- Gripping surface of the moving jaw on a robot's carton clamp.
- It is bonded to a flat aluminium backing, 410 mm wide and 260 mm high, with 2 mm radii at the top corners and 8 mm at the bottom.
- Nine M5 button heads, 9.5 mm across and 2.75 mm high, stand on that backing. Columns: the middle and 196 mm to each side. Rows: 22, 137 and 247 mm below the top edge.
- The jaw presses with 1,680 N. This face should hold half of a 50 kg carton while it is lifted at 3 m/s².
- The cartons are printed cardboard and must not be torn or dented.
- Dry, dusty, 5 to 40 °C. It wears and is replaced with its backing. 200 a year.

Half the carton is 25 x 12.8 = 320 N, so the face needs a friction of only 320 / 1,680 = 0.19. Natural rubber on cardboard gives more than that, with something left for dust.

It covers the whole backing. Over 410 x 260 mm the clamp force is about 16 kPa, too little to dent a carton.

The sheet is 4 mm thick, because the screw heads are 2.75 mm high. In a 3 mm sheet they would lie only 0.25 mm below the surface, and that is too little: a 3 mm rubber sheet can be some 0.3 mm thin, and the face wears, so the steel heads would come to scratch the print. The 4 mm sheet puts the heads 1.25 mm down; it is replaced once it has worn to 3 mm. The nine holes are 11 mm, which leaves 0.75 mm round each head for the bonding to be a little off.

It is laser-cut from flat sheet. A mould would add nothing to a plain face, and at 200 a year a cutting die saves little.

CAD program (OpenSCAD, mm):

```openscad
// Moving facing, lying flat: x runs across it from its middle, y is up, and its top edge lies at y = -118.

$fn = 96;

FRAME_HALF = 205;
FACING_T = 4;  // the screws' heads are 2.75 high, and the face wears down to 3
FACING_TOP = -118;
JAW_BOTTOM = -378;
JAW_SCREWS = [for (y = [-196, 0, 196], z = [-140, -255, -365]) [y, z]];

d = 11;
eps = 0.01;

module jaw_face(top, bottom) {
    hull()
        for (side = [-1, 1]) {
            translate([side * (FRAME_HALF - 2), top - 2]) circle(r = 2);
            translate([side * (FRAME_HALF - 8), bottom + 8]) circle(r = 8);
        }
}

module hole(places, d, depth) {
    for (p = places)
        translate([p[0], p[1], -eps]) cylinder(d = d, h = depth + 2 * eps);
}

difference() {
    linear_extrude(height = FACING_T) jaw_face(FACING_TOP, JAW_BOTTOM);
    hole(JAW_SCREWS, d, FACING_T);
}
```
